An automatic charger pushes its plug into a socket in the side of a vehicle with up to 1 kN. The socket sits in a 3 mm skirt that is too soft for this, so a piece behind the skirt has to carry the push into the frame. Measure from the socket's centre and the skirt's inner face. The socket's body is 230 mm in diameter and passes inward; four M6 screws on a 240 mm square hold it, put in from outside. On one side the edge of a bulkhead's 8 mm lip lies against the skirt, 370 mm from the centre. On the other a 60 mm square post begins at 370 mm. Road spray gets behind the skirt. Yearly need: 80.

The two supports are 740 mm apart, with the socket midway, so the piece is a short beam with a large hole in it. I use 8 mm S355, the same thickness as the bulkhead's lip, which it meets edge to edge. At the other end an 80 mm flange is bent inward and lies on the post's face for welding.

The plate is 300 mm high. The hole is 236 mm and leaves 32 mm above and below. That is the weak section. The push reaches the plate round the hole, through the socket's flange and the skirt, and not through the screws. Taken all at mid-span, with the ends free to turn, it puts 500 N × 370 mm = 185 N m on 64 × 8 mm, or 271 MPa. S355 yields at 355 MPa.

The 8 mm also gives the M6 screws enough thread, so nobody has to hold a nut behind the skirt. The threads are cut after the frame is welded, because welding moves the plate.

The large hole is cut before that and moves with the plate. At 232 mm it would leave the socket's body only 1 mm all round, and the socket might not go in. So I make it 236 mm, which gives 3 mm all round.

The part in FreeCAD (millimetres):

```python
"""Socket plate. Behind the skirt, from bulkhead to corner post: it takes the charging plug's thrust.

Drawn in its place in the vehicle: x runs outward from the vehicle's middle, y along it and z up from the road.
The socket's centre on the skirt's inner face is at (1497, -6300, 1190); the post is on the -y side.
"""

import FreeCAD as App
import Part
from FreeCAD import Vector
from math import sqrt

FLANK = 1497  # inside of the side panels
BULK_T, BULK_BEND, BULK_LIP = 8, 20, 80
SKIRT_START = 5850
CORNER_POST = 60
CORNER_AT = 6700
SOCKET_AT, SOCKET_D, SOCKET_SCREWS = (6300, 1190), 230, 240
SOCKET_PLATE_H = 300


def bore(diameter, depth, station, z):
    """A plain hole from the surface down."""
    return Part.makeCylinder(diameter / 2, depth, Vector(FLANK, -station, z), Vector(-1, 0, 0))


post, low, high = CORNER_AT - CORNER_POST / 2, SOCKET_AT[1] - SOCKET_PLATE_H / 2, SOCKET_AT[1] + SOCKET_PLATE_H / 2

# Section of the bent sheet, seen from above
outer = BULK_BEND + BULK_T
bend_x, bend_y = FLANK - outer, -post + outer
end_y, lip_x = -SKIRT_START - BULK_LIP, FLANK - BULK_LIP


def bend(radius):
    """Quarter arc from the plate to its lip."""
    return Part.Arc(
        Vector(bend_x + radius, bend_y, low),
        Vector(bend_x + radius / sqrt(2), bend_y - radius / sqrt(2), low),
        Vector(bend_x, bend_y - radius, low),
    ).toShape()


def line(start, end):
    return Part.LineSegment(Vector(*start, low), Vector(*end, low)).toShape()


section = Part.Wire([
    line((FLANK, end_y), (FLANK, bend_y)),
    bend(outer),
    line((bend_x, -post), (lip_x, -post)),
    line((lip_x, -post), (lip_x, -post + BULK_T)),
    line((lip_x, -post + BULK_T), (bend_x, -post + BULK_T)),
    bend(BULK_BEND),
    line((FLANK - BULK_T, bend_y), (FLANK - BULK_T, end_y)),
    line((FLANK - BULK_T, end_y), (FLANK, end_y)),
])
plate = Part.Face(section).extrude(Vector(0, 0, high - low))

station, z = SOCKET_AT
holes = [bore(SOCKET_D + 6, BULK_T, station, z)]  # 3 all round, because welding moves the plate
for dy in (-SOCKET_SCREWS / 2, SOCKET_SCREWS / 2):
    for dz in (-SOCKET_SCREWS / 2, SOCKET_SCREWS / 2):
        holes.append(bore(6, BULK_T, station + dy, z + dz))

result = plate.cut(holes)
Part.show(result)
```
